A prosthetic thumb presses objects against the fingers with up to 40 N and needs a soft, grippy face where it does so. The face sits in a recess across the thumb's PC-ABS shell, which softens near 100 C: measured from the thumb's bending axis, the recess starts at the skin 61 mm out, is deepest at 67 mm, where its floor is 11.6 mm to the palm side, and rises to 17.4 mm at 81 mm, while the thumb's skin there should lie 21.4 mm to the palm side at 72 mm, about 20 mm wide. It meets grease, washing and sideways drag, and we build 500 a year.

Silicone gives the grip and stands up to washing and to the grease of food and skin. Mineral oil and machine grease swell it, so they must be wiped off soon. Its usual cure would soften the shell, so I choose a grade that cures at 80 C and mould it directly onto the primed recess. That fills the seat without a gap or a glue line.

The pad is about 22 mm long and as wide as the thumb, so at the seat 40 N spreads over some 400 mm2, or 0.1 MPa. The rounded face meets a flat object on less: a patch of about 10 by 15 mm carries 0.27 MPa, which is still little for silicone. Midway along, at 72 mm, it is 8 mm deep, soft enough to shape itself round a pen or a key. It thins toward the tip, where the shell gives firmer backing.

The outside carries on the thumb's rounded skin and ends flush with the shell, so drag finds no raised edge to peel. The steep flank at the near end also gives the silicone a wall to push against when an object pulls it toward the wrist. Otherwise the primer holds it alone, so peeling must be tested.

The model, in build123d:

```python
"""Thumb pad."""

import functools
import math
from bisect import bisect
from itertools import accumulate
from build123d import *

THUMB = [(22, 10.6, -8.8, 2.5, 14.4, 2.5, 2.6), (40, 10.4, -8.6, 2.5, 14.2, 2.4, 2.5), (54, 10.2, -8.6, 2.5, 13.6, 2.4, 2.4),
         (61, 10.2, -8.2, 4, 16.4, 2.4, 2.4), (72, 10, -1.2, 9.2, 21.4, 2.5, 2.3), (84, 9.4, 7.4, 14.4, 24.4, 2.6, 2.2)]
THUMB_DOME = 9
THUMB_PAD = [(22, 56), (11, 66.5, 3), (17.4, 81), (22, 88)]  # (y, z) of the pad's seat
DRAFT = 1.5
X = Vector(1, 0, 0)
KEEP = Mode.INTERSECT


def polar(r, degrees):
    return r * math.cos(math.radians(degrees)), r * math.sin(math.radians(degrees))


def closed(corners):
    """A face from corners that are each a point, or the three points of an arc, with lines between them."""
    edges = []
    for corner, following in zip(corners, corners[1:] + corners[:1]):
        if len(corner) == 3:
            edges.append(Edge.make_three_point_arc(*corner))
        if (following[0] - corner[-1]).length > 1e-6:
            edges.append(Edge.make_line(corner[-1], following[0]))
    face = Face(Wire(edges))
    return face if face.normal_at().Z > 0 else -face


def outline(points):
    """A sketch through corners (u, v) or (u, v, fillet radius)."""
    corners = []
    for before, point, after in zip(points[-1:] + points[:-1], points, points[1:] + points[:1]):
        p = Vector(*point[:2])
        if len(point) == 2:
            corners.append([p])
            continue
        a, b = (Vector(*before[:2]) - p).normalized(), (Vector(*after[:2]) - p).normalized()
        half, r = math.acos(a.dot(b)) / 2, point[2]
        corners.append([p + a * (r / math.tan(half)), p + (a + b).normalized() * (r / math.sin(half) - r), p + b * (r / math.tan(half))])
    return closed(corners)


def across(sketch, x0, x1=None):
    """A (y, z) sketch extruded from x0 to x1, or x0 wide about the middle."""
    x0, x1 = (-x0 / 2, x0 / 2) if x1 is None else (x0, x1)
    return Solid.extrude(Plane.YZ.offset(x0) * sketch, X * (x1 - x0))


def between(rows, z):
    """The row at z, on curves that pass through the given rows and never overshoot them."""
    rates = [[(v - u) / (b[0] - a[0]) for u, v in zip(a, b)] for a, b in zip(rows, rows[1:])]
    slopes = [rates[0], *([2 * p * q / (p + q) if p * q > 0 else 0 for p, q in zip(a, b)] for a, b in zip(rates, rates[1:])), rates[-1]]
    k = min(max(bisect([r[0] for r in rows], z) - 1, 0), len(rows) - 2)
    h = rows[k + 1][0] - rows[k][0]
    t = (z - rows[k][0]) / h
    return [(1 + 2 * t) * (1 - t) ** 2 * a + t * (1 - t) ** 2 * h * p + t * t * (3 - 2 * t) * b + t * t * (t - 1) * h * q
            for a, b, p, q in zip(rows[k], rows[k + 1], slopes[k], slopes[k + 1])]


def crown(f, n):
    """Height of a unit arch of fullness n at f, from -1 to 1."""
    return max(1 - abs(f) ** n, 0) ** (1 / n)


@functools.cache
def stations(count, height, n):
    """Places from -1 to 1 at even steps along an arch."""
    fine = [-math.cos(k * math.pi / 2000) for k in range(2001)]
    run = [0, *accumulate(math.hypot(b - a, height * (crown(b, n) - crown(a, n))) for a, b in zip(fine, fine[1:]))]
    spots = [(bisect(run, s := run[-1] * k / count) - 1, s) for k in range(1, count)]
    return [-1, *(fine[i] + (fine[i + 1] - fine[i]) * (s - run[i]) / (run[i + 1] - run[i]) for i, s in spots), 1]


def spline(points, periodic=False):
    return Edge.make_spline(points, periodic=periodic, parameters=list(range(len(points) + periodic)))


def digit(rows, dome, wall=0.0):
    """A fingertip or thumb along z, closed by a dome; with wall, the room inside it."""
    start, neck, wires = rows[0][0] - bool(wall), rows[-1][0] - dome, []
    count = round((neck - start) / 2.4)
    levels = [(start + (neck - start) * k / count, 1) for k in range(count)]
    levels += [(neck + polar(dome - wall, a)[1], polar(1, a)[0]) for a in range(0, 85, 14)]
    for z, f in levels:
        row, ahead = between(rows, z), between(rows, z + 0.1)
        half, mid, edges = (row[1] - wall) * f, row[3], []
        for k, n, side in ((2, row[5], -1), (4, row[6], 1)):
            high = (abs(row[k] - mid) - wall * math.hypot(1, (ahead[k] - row[k]) / 0.1)) * f
            lean = high * math.tan(math.radians(2 * DRAFT))
            edges.append(spline([Vector(side * s * (half - lean * crown(s, n)), mid + side * high * crown(s, n), z) for s in stations(12, 1, 2.5)]))
        wires.append(Wire(edges))
    return Solid.make_loft(wires)


def thumb_pad_room(shift=0.0):
    return across(outline([(p[0] - shift, *p[1:]) for p in THUMB_PAD] + [(50, THUMB_PAD[-1][1]), (50, THUMB_PAD[0][1])]), 40)


@functools.cache
def thumb_body(wall=0.0):
    return digit(THUMB, THUMB_DOME, wall)


with BuildPart() as pad:
    add(thumb_body())
    add(thumb_pad_room(), mode=KEEP)

result = pad.part
```
